A roller conveyor docks onto a machine's base. Between the two runs a channel for the conveyor's cables, which also keeps conveyor and base in line. 300 a year.

Datum: the channel's rear end, centreline and underside; x toward the conveyor's far end.

- The rear end meets a frame bar 30 high, which lies on the base's deck and leaves with the conveyor. The channel rests on two cross bars, 40 wide, centred at x = 288 and 1,568.
- The base's deck lies 2 below. Two sockets stand on it, at (40, −8) with a 22 mm plug and at (90, 12) with a 16 mm plug. Their flanges are 1.5 high. The plugs go in from above, and their cables leave 17 up.
- One 8 mm motor cable comes in from the +y side at x = 1,568, and two 4 mm sensor cables at x = 305.5.
- The conveyor is drawn off for every transport, after unplugging by hand.
- Lengthwise bumps, taken as 500 N.
- Height below 40.

Plugs are pulled at every move, so the channel is open at the top: a U of 1.5 mm DC01, 60 wide and 32 high, folded twice. The sides stand above the cables at 17 mm and guard them from feet and cartons.

It is 1,588 mm long, from the frame bar to the far edge of the second cross bar, so it can be welded at three places. Lengthwise, 500 N on the 140 mm² or so that the larger floor hole leaves of 180 is a mean of 3.6 MPa, and the folded sides keep it from buckling between the bars.

The floor has a 26 mm and a 20 mm hole over the sockets, 4 mm larger than the plugs. The sockets' flanges stay below the floor with 0.5 mm of room. The frame bar welded to the rear end lies on the deck, though, and would strike them: once the plugs are out, the conveyor is lifted 5 mm and only then drawn off.

Two 18 mm holes in the +y side let the cables in at plug height, with room for a rubber lining.

The part in OpenSCAD (millimetres):

```openscad
// Cable trunk.

$fn = 96;

SHEET = 1.5;
BAR = [40, 40, 2];
LEG_X = [1768, 3008];
ROLLER_PITCH = 107;
FIRST_ROLLER = 1712;
TRAY_FRONT = 1460;
TRUNK = [60, 32];
TRUNK_WAY = 18;
CROSS_X = [LEG_X[0] - 20, LEG_X[1] + 20];
TRUNK_ENTRY = 17;
DECK_PLUGS = [
    [[1500, -8], 22],  // Motor
    [[1550, 12], 16],  // Sensor
];
STRAP_X = [for (k = [0, 2, 12]) FIRST_ROLLER + ROLLER_PITCH * (k + 0.5)];
TRUNK_WAY_X = [STRAP_X[0], CROSS_X[1]];

wide = TRUNK[0];
high = TRUNK[1];
long = CROSS_X[1] + BAR[0] / 2 - TRAY_FRONT;
eps = 0.01;

// Holes from points on a face; turn points +z out of that face.
module drill(points, diameter, deep, turn = [0, 0, 0]) {
    for (p = points)
        translate(p)
            rotate(turn)
                translate([0, 0, -deep - eps])
                    cylinder(d = diameter, h = deep + 2 * eps);
}

// Upright rectangle standing on y = 0, with its two lower corners rounded.
module trough(w, h, r) {
    hull() {
        for (side = [-1, 1])
            translate([side * (w / 2 - r), r])
                circle(r);
        translate([-w / 2, r])
            square([w, h - r]);
    }
}

// Sheet folded to an open section; the bend radius is one thickness.
module folded() {
    rotate([90, 0, 90])
        linear_extrude(long)
            difference() {
                trough(wide, high, 2 * SHEET);
                translate([0, SHEET])
                    trough(wide - 2 * SHEET, high - SHEET + eps, SHEET);
            }
}

difference() {
    folded();
    drill([for (x = TRUNK_WAY_X) [x - TRAY_FRONT, wide / 2, TRUNK_ENTRY]],
          TRUNK_WAY, SHEET, [-90, 0, 0]);
    for (plug = DECK_PLUGS)
        drill([[plug[0][0] - TRAY_FRONT, plug[0][1], SHEET]], plug[1] + 4, SHEET);
}
```
